A lift truck picks up a 345 kg pallet-wrapping cart by pushing one fork, up to 125 mm wide and 40 mm thick, crosswise through a pocket under its deck. The pocket lies against the underside of the 8 mm steel deck and ends at two side skirts whose inner faces are 604 mm apart; it is also a link in the frame, because a spine 60 mm wide and 40 mm high butts against the middle of its front, and two axle beams 50 mm wide and 100 mm high butt against its back, 180 mm to either side of the middle, all level with the deck's underside. The cart works indoors on concrete, and 300 pockets are needed a year.

The pocket has to guide a fork and join three frame members, so a closed box does both jobs. A 150 x 50 x 3 mm box tube in S235 has a bore of 144 x 44 mm. That leaves 19 mm of play across a 125 mm fork and 4 mm above a 40 mm one, enough for a driver to find it.

The fork lifts against the top wall. This wall lies against the underside of the 8 mm deck, so the cart's 3.4 kN doesn't have to be carried by 3 mm of steel alone. The flat front and back walls give the spine and the beams a face to be welded to. The beams are 100 mm high, so only their upper half meets the tube.

The tube is sawn square to 604 mm and fills the space between the skirts. It needs no holes and no second operation before welding.

The part in build123d (millimetres):

```python
"""Fork sleeve, drawn on end: z runs along it from one skirt to the other, and +y points up to the deck. The origin is the middle of the bore at one end."""

from functools import cache
from build123d import *

HALF = 310
RAIL_T = 5
SKIRT_T = 3
SKIRT_Y = HALF - RAIL_T
SLEEVE = (150, 50, 3)  # box tube for a lift truck's fork of up to 125 x 40
SLEEVE_L = 2 * (SKIRT_Y - SKIRT_T)


def box_section(w, h, wall):
    with BuildSketch() as section:
        RectangleRounded(w, h, 2 * wall)
        RectangleRounded(w - 2 * wall, h - 2 * wall, wall, mode=Mode.SUBTRACT)
    return section.sketch


@cache
def make_fork_sleeve():
    with BuildPart() as sleeve:
        extrude(box_section(*SLEEVE), SLEEVE_L)
    return sleeve.part


result = make_fork_sleeve()
```
